Two valves in a vacuum pump's oil bath spit oil upward with the exhaust gas. A shield must keep that spray from flying straight into the exhaust opening.

Datum: the valve stops' flat top, the shaft's centre line, and the rear valve. Sizes in mm.

- Valves: 0 and 48 along, with their openings at −13 across.
- Seat: each stop is 14 wide and flat from 32 to 8 across, then bends upward. Two M4 screws per valve, at 17 and 26 across, hold stop and shield. Their heads are 8 wide and are driven from above.
- Exhaust opening: 20 diameter in the roof, at 46 along and −15 across.
- Oil surface: 15 up.
- Room: −10 to 65 along between two pipes, −44 across, 38 up. Beside the stops it ends at 63 along, where the pump's iron steps up to 2.3 above the datum.
- Surroundings: oil at up to 80 °C, some condensed water.
- Quantity: 5,000 a year.

Only splashing oil loads this shield, so 1 mm sheet is enough. It is stamped and bent twice into a Z. The zinc protects it from condensed water.

The foot lies on the valve stops and shares their four screws, through 4.5 mm holes. The upright stands at 10 mm across, just clear of the stops' bend at 8 mm. Its 1.5 mm bend ends at 12 mm, so the screw heads, which begin at 13 mm, sit flat.

The roof runs from the upright to −34 mm, away from the screws, and leaves them open to a driver. Its underside is 24 mm up, about 9 mm above the oil, so gas can leave sideways. It passes the edge of the exhaust opening by 9 mm on the open side. Gas has to turn round that edge, and droplets strike the sheet.

A length of 68 mm covers both valves and reaches 4 mm beyond the exhaust opening.

The part in CadQuery (millimetres):

```python
"""Baffle.

x is across and z is up, both from the brief's datum. y = 0 is the middle of the length,
26 mm along from the rear valve; y runs back toward that valve, which lies at y = 26.
"""

import cadquery as cq

CLEAR_M4 = 4.5
PLATE_T, FIRST_L, CENTRE_T, SECOND_L = 14, 54, 28, 20
VALVE_SCREWS = (17, 26)
RELIEF_AT = 10
LEAF_TO = 32
BAFFLE_X, BAFFLE_L, BAFFLE_T, BAFFLE_R, BAFFLE_WEB, BAFFLE_H, BAFFLE_TO = -114, 68, 1, 1.5, 10, 24, -34
FIRST_X = -PLATE_T - FIRST_L
CENTRE_X = FIRST_X - CENTRE_T
SECOND_X = CENTRE_X - SECOND_L
VALVES_X = (FIRST_X + RELIEF_AT, SECOND_X + SECOND_L / 2)

BAFFLE_HOLES = [(u, BAFFLE_X + BAFFLE_L / 2 - x) for u in VALVE_SCREWS for x in VALVES_X]

left, right = BAFFLE_WEB - BAFFLE_T / 2, BAFFLE_WEB + BAFFLE_T / 2
top = BAFFLE_H + BAFFLE_T
near = cq.selectors.NearestToPointSelector

baffle = (
    cq.Workplane("XZ")
    .polyline([
        (LEAF_TO, 0), (left, 0), (left, BAFFLE_H), (BAFFLE_TO, BAFFLE_H),
        (BAFFLE_TO, top), (right, top), (right, BAFFLE_T), (LEAF_TO, BAFFLE_T),
    ])
    .close()
    .extrude(BAFFLE_L / 2, both=True)
    # inside of the bends, then outside
    .edges(near((right, 0, BAFFLE_T)) + near((left, 0, BAFFLE_H)))
    .fillet(BAFFLE_R)
    .edges(near((left, 0, 0)) + near((right, 0, top)))
    .fillet(BAFFLE_R + BAFFLE_T)
    # valve screw holes
    .copyWorkplane(cq.Workplane("XY", origin=(0, 0, BAFFLE_T)))
    .pushPoints(BAFFLE_HOLES)
    .hole(CLEAR_M4, BAFFLE_T)
)

result = baffle
```
